This gear with its shaft takes a hand knob's turning down into a mower's height drive. Datum: the gear's underside, on its vertical axis.

It turns on a fixed 8 mm pin that reaches up to +9.5, and meshes from 0 to +8 with a nylon gear of 60 teeth, module 1.5, at 93 mm, whose profile shift of -0.3 modules leaves the nylon room to swell. The knob has a socket for a 10 mm hexagon, 13 deep from +53. A lip seal for a 12 mm shaft sits from +45 to +52. The fixed bore below it is 12.45 wide at +45 and widens downward by 1.3 degrees a side to its end at +12.5.

A sprung 5 mm ball pushes up from below at radius 34 with 14 to 25 N, 55 degrees clockwise from straight ahead, seen from above. It must hold 15 even levels over 300 degrees. A fixed stop at radius 42 spans 54 degrees about the rear, stands on a deck at -3 and ends at -0.4, and a hand may turn against it with 3 N m. A washer over the teeth at +8.2 keeps the gear down. 20,000 a year, a few turns a season, dry.

The centre distance settles the gear: 2 x 93/1.5 = 124 teeth in all, less 60, leaves 64. Acetal runs well on the nylon partner without grease, and moulding makes gear, shaft and hexagon in one piece, so no joint can slip.

Fifteen conical notches with 45 degree flanks lie in the underside at radius 34. The ball then holds with 14 to 25 N x 0.034 m, or 0.48 to 0.85 N m. A lug of 3 x 4 mm hangs down at radius 42. Against the stop it takes 3 N m/0.042 m = 71 N, which bends its root with about 13 MPa.

The web is 3 mm thick with six ribs, and the full-height rim gives the washer a flat to hold. The shaft is cored from below to keep its wall even. It is 12 to 12.1 mm at the seal and thickens downward by half a degree a side, which frees it from the mould and still clears the widening bore.

The part in FreeCAD (millimetres):

```python
"""Knob gear, at the middle of its swing. x points forward; the gear's underside lies at z = 200."""

import math
import FreeCAD as App
import Part
from FreeCAD import Vector

WALL = 3
RIB = 1.8
KNOB_Z = 253
KNOB_TOP = 270
KNOB_SHAFT = 12
KNOB_SWING = 150
LEVELS = 15
KNOB_STUB = 10  # hexagon
MODULE = 1.5
KNOB_TEETH = 64
GEAR_Z = 200
GEAR_W = 8
DETENT_R, STOP_LUG_R = 34, 42
DETENT_WAY = -55
BRIDGE_Z = 194


def outline(points, z=0, inset=0):
    """A closed wire through counterclockwise corners (x, y), drawn in by inset."""
    corners = [Vector(x, y, z) for x, y in points]
    drawn = []
    for k, corner in enumerate(corners):
        u = (corner - corners[k - 1]).normalize()
        v = (corners[(k + 1) % len(corners)] - corner).normalize()
        inward = Vector(-u.y - v.y, u.x + v.x, 0).normalize()
        drawn.append(corner + inward * (inset / math.cos(u.getAngle(v) / 2)))
    return Part.makePolygon(drawn + drawn[:1])


def slope(degrees):
    return math.tan(math.radians(degrees))


def prism(points, z0, z1, draft=1):
    """The outline at z0, narrowing by the draft toward z1."""
    foot, top = outline(points, z0), outline(points, z1, abs(z1 - z0) * slope(draft))
    a, b = ([v.Point for v in wire.OrderedVertexes] for wire in (foot, top))
    sides = [Part.Face(Part.makePolygon([a[k - 1], a[k], b[k], b[k - 1], a[k - 1]])) for k in range(len(a))]
    return Part.makeSolid(Part.Shell([Part.Face(foot), *sides, Part.Face(top)]))


def peg(x, y, z0, z1, d, draft=1):
    """A round boss or hole of diameter d at z0, narrowing by the draft toward z1."""
    height = abs(z1 - z0)
    return Part.makeCone(d / 2, d / 2 - height * slope(draft), height, Vector(x, y, z0), Vector(0, 0, z1 - z0))


def rib(a, b, z0, z1, thick=RIB, draft=0.5):
    """A straight rib from a to b, thick at its root z0."""
    a, b = Vector(*a), Vector(*b)
    across = Vector(a.y - b.y, b.x - a.x, 0).normalize() * (thick / 2)
    return prism([(p.x, p.y) for p in (a + across, a - across, b - across, b + across)], z0, z1, draft)


def polar(radius, degrees):
    return radius * math.cos(math.radians(degrees)), radius * math.sin(math.radians(degrees))


def hexagon(across):
    return [polar(across / math.sqrt(3), 60 * k) for k in range(6)]


GEAR_TOP, BRIDGE_TOP = GEAR_Z + GEAR_W, BRIDGE_Z + WALL
NOTCH_D = 3.9
LEVEL_ANGLES = [180 - KNOB_SWING + k * 2 * KNOB_SWING / (LEVELS - 1) for k in range(LEVELS)]


def spline(points):
    curve = Part.BSplineCurve()
    curve.interpolate(points)
    return curve.toShape()


def gear_outline(teeth, backlash=0.25):
    """Involute teeth of 20 degrees."""
    pitch_r = MODULE * teeth / 2
    base, root, tip = pitch_r * math.cos(math.radians(20)), pitch_r - 1.25 * MODULE, pitch_r + MODULE

    def half_tooth(r):
        roll = math.acos(base / r)
        return math.degrees((math.pi * MODULE - backlash) / (4 * pitch_r) + slope(20) - math.radians(20) - math.tan(roll) + roll)

    radii = [root + (tip - root) * k / 4 for k in range(5)]
    edges = []
    for k in range(teeth):
        mid, step = k * 360 / teeth, 360 / teeth
        up, down = ([Vector(*polar(r, mid + side * half_tooth(r)), GEAR_Z) for r in radii] for side in (-1, 1))
        after = Vector(*polar(root, mid + step - half_tooth(root)), GEAR_Z)
        edges += [spline(up), Part.makeLine(up[-1], down[-1]), spline(down[::-1]), Part.makeLine(down[0], after)]
    return Part.Face(Part.Wire(edges))


gear = gear_outline(KNOB_TEETH).extrude(Vector(0, 0, GEAR_W))
gear = gear.cut(peg(0, 0, GEAR_Z + WALL, GEAR_TOP, MODULE * KNOB_TEETH - 9, -1))

lug_z = BRIDGE_TOP + 0.4
bodies = [
    peg(0, 0, GEAR_TOP + 4, GEAR_Z + WALL, KNOB_SHAFT + 3.4, -1),
    peg(0, 0, KNOB_Z, GEAR_TOP + 4, KNOB_SHAFT, -0.5),
    prism(hexagon(KNOB_STUB), KNOB_Z, KNOB_TOP - 6, 0.5),
]
bodies += [rib(polar(7, angle), polar(45, angle), GEAR_Z + WALL, GEAR_TOP - 1) for angle in range(30, 360, 60)]
bodies.append(Part.makeBox(3, 4, GEAR_Z - lug_z, Vector(STOP_LUG_R - 1.5, -2, lug_z)))
gear = gear.fuse(bodies).removeSplitter()

holes = [peg(0, 0, GEAR_TOP + 2, GEAR_Z, 8.15, -0.6), peg(0, 0, GEAR_TOP + 2, KNOB_TOP - 9, 7.6, 1)]
holes += [peg(*polar(DETENT_R, angle + DETENT_WAY - 180), GEAR_Z, GEAR_Z + 1.3, NOTCH_D, 45) for angle in LEVEL_ANGLES]

result = gear.cut(holes).removeSplitter()
Part.show(result)
```
